A small spring-loaded contact touches the centre of a power chip from inside a copper post. This piece guides the contact and keeps it from touching the post. Depths are from the floor of the post's well.

- Well: 5 mm across and 7.4 mm deep, open toward the chip. A slanting 1.6 mm duct leaves from the middle of the floor.
- Contact: round body of 3 mm, from 5 to 7.5 mm deep, free to slide.
- Coil spring: 3 mm outside, 4 mm long when fitted, between contact and guide, pushing with 5.4 N.
- A wire in 1.1 mm sleeving runs from the contact through the spring into the duct.
- Up to 10 V between contact and post; up to 125 °C for ten years.
- Made 30,000 times a year.

An insulator that bears a spring at 125 °C for ten years should not creep or give off vapour in a closed case. PEEK suits that, and moulding suits the small size and the number.

It is a plain cup, 4.8 mm outside for a slip fit in the well. No fastening is needed, since the spring itself holds the cup against the floor. A 0.3 mm chamfer on the closed end clears the well's corner.

The bore is 3.3 mm, which gives the contact 0.15 mm a side and leaves a 0.75 mm wall. The roof is 1 mm thick and takes the spring. Its 1.4 mm hole passes the sleeving but not the spring. At 7.2 mm long the cup stays 0.2 mm inside the well, so it never carries clamp load, and it still surrounds 2.2 mm of the contact's body.

CAD program (FreeCAD, mm):

```python
"""Gate guide. Slips into the well; the gate spring holds it against the floor.
z = 0 is the open end, toward the chip; the closed end, at z = GUIDE_H, lies on the well's floor."""

import FreeCAD as App
import Part
from FreeCAD import Vector

EDGE = 0.3
GUIDE_D = 4.8
GUIDE_BORE = 3.3
GUIDE_H = 7.2
GUIDE_ROOF = 1
GUIDE_HOLE = 1.4

part = Part.makeCylinder(GUIDE_D / 2, GUIDE_H)
top = [e for e in part.Edges if abs(e.CenterOfMass.z - GUIDE_H) < 1e-4]
part = part.makeChamfer(EDGE, top)
part = part.cut(Part.makeCylinder(GUIDE_HOLE / 2, GUIDE_H + 2, Vector(0, 0, -1)))
part = part.cut(Part.makeCylinder(GUIDE_BORE / 2, GUIDE_H - GUIDE_ROOF))

result = part
Part.show(result)
```
